Two rows of batteries lie in a steel tray with their terminal faces towards each other, 40 mm apart. This part keeps two facing batteries apart and carries the clamp that holds both down.

Datum: tray floor, midway between the rows; x runs along them. The faces are at y = ±20 mm, and the batteries' tops 72 mm up. The clamp needs a flat seat 76 mm up, with M4 threads at x = ±26. Floor pegs, 4 mm across and 0.7 high, stand at x = ±50. The nearest terminal posts begin at x = -60.5, or +60.5 at the other pair, and 13.8 mm above the floor; keep anything that conducts at least 10 mm from them. A battery may be 1 mm over size and must still drop in.

At 10 g each battery pushes sideways with 250 N, and the clamp pulls up with 500 N. Nothing here may work loose, as it would fall between live terminals. 4,000 a year.

The part must be steel for strength, yet stay away from live posts and never come off. So I weld it in: a hat of 1.5 mm DC01, with feet on the floor and a flat top 76 mm up, where two M4 clinch nuts take the clamp.

The top is 80 mm long, so the legs stand 20.5 mm from the posts. The 18 mm feet reach nearer, but they lie flat and pass more than 12 mm from the posts. Their 4.5 mm holes fit the pegs.

Along both sides the top turns down in lips 20 mm deep, which meet the upper 16 mm of the batteries. Over the lips it is 38.5 mm wide, 0.75 mm short of each face. If a battery bears on a lip's free edge, 250 N x 19.3 mm on 74.6 x 1.5²/6 = 28 mm³ gives 172 MPa, below a yield of about 200. Sheet of 1.2 mm would yield.

The blank is a cross, turret punched; feet, lips and legs are folded in that order. It is coated with the tray.

CAD program (CadQuery, mm):

```python
"""Battery spacer. Stands between the rows. Its lips stop the batteries' upper edges, and its height sets the squeeze of the clamp's pads."""

import cadquery as cq

T = 1.2
MEDIUM = 1.5
R = 1.2
M4_NUT_HOLE = 5.4
BATTERY_W = 65
ROW_GAP = 40
PLAY = 0.75  # on each side: a battery drops freely into its pocket, also when it is 1 mm over size
RIB_H = 4
FLOOR_PAD_T = 3
PAD_SQUEEZED = 4
PEG_HOLE = 4.5
PEG_OUT = 10
SPACER_L = 80
SPACER_LIP = 20
SPACER_FOOT = 18
SPACER_NUT_X = 26
BATTERY_Z = T + RIB_H + FLOOR_PAD_T + BATTERY_W / 2
SPACER_W, SPACER_H = ROW_GAP - 2 * PLAY, BATTERY_Z + BATTERY_W / 2 + PAD_SQUEEZED - T
LEG_W = SPACER_W - 2 * (R + MEDIUM)
SPACER_PEG_X = SPACER_L / 2 + PEG_OUT
SIDES = (-1, 1)


def at(*corners):
    """Picks the edges whose centres lie at the given (x, z), on either side."""

    def picked(edge):
        c = edge.Center()
        return any(abs(abs(c.x) - x) < 0.01 and abs(c.z - z) < 0.01 for x, z in corners)

    return picked


leg, toe = SPACER_L / 2, SPACER_L / 2 + SPACER_FOOT
leg_in, top_in = leg - MEDIUM, SPACER_H - MEDIUM

# legs, top and feet
legs = (
    cq.Workplane("XZ")
    .polyline([
        (-toe, 0), (-leg_in, 0), (-leg_in, top_in), (leg_in, top_in), (leg_in, 0), (toe, 0),
        (toe, MEDIUM), (leg, MEDIUM), (leg, SPACER_H), (-leg, SPACER_H), (-leg, MEDIUM), (-toe, MEDIUM),
    ])
    .close()
    .extrude(LEG_W / 2, both=True)
)
legs = legs.edges("|Y").filter(at((leg, SPACER_H), (leg_in, 0))).fillet(R + MEDIUM)
legs = legs.edges("|Y").filter(at((leg_in, top_in), (leg, MEDIUM))).fillet(R)

# lips
lip_l = SPACER_L - 2 * (R + MEDIUM)
lip_plane = cq.Workplane("XY", origin=(0, 0, SPACER_H - SPACER_LIP))
lips = (
    lip_plane.box(lip_l, SPACER_W, SPACER_LIP, centered=(True, True, False))
    .edges("|X and >Z")
    .fillet(R + MEDIUM)
)
lips = lips.cut(
    lip_plane.box(lip_l, SPACER_W - 2 * MEDIUM, SPACER_LIP - MEDIUM, centered=(True, True, False))
    .edges("|X and >Z")
    .fillet(R)
)

spacer = (
    legs.union(lips)
    .faces(">Z")
    .workplane(origin=(0, 0, SPACER_H))
    .pushPoints([(k * SPACER_NUT_X, 0) for k in SIDES])
    .hole(M4_NUT_HOLE)
    .pushPoints([(k * SPACER_PEG_X, 0) for k in SIDES])
    .hole(PEG_HOLE)
)

result = spacer
```
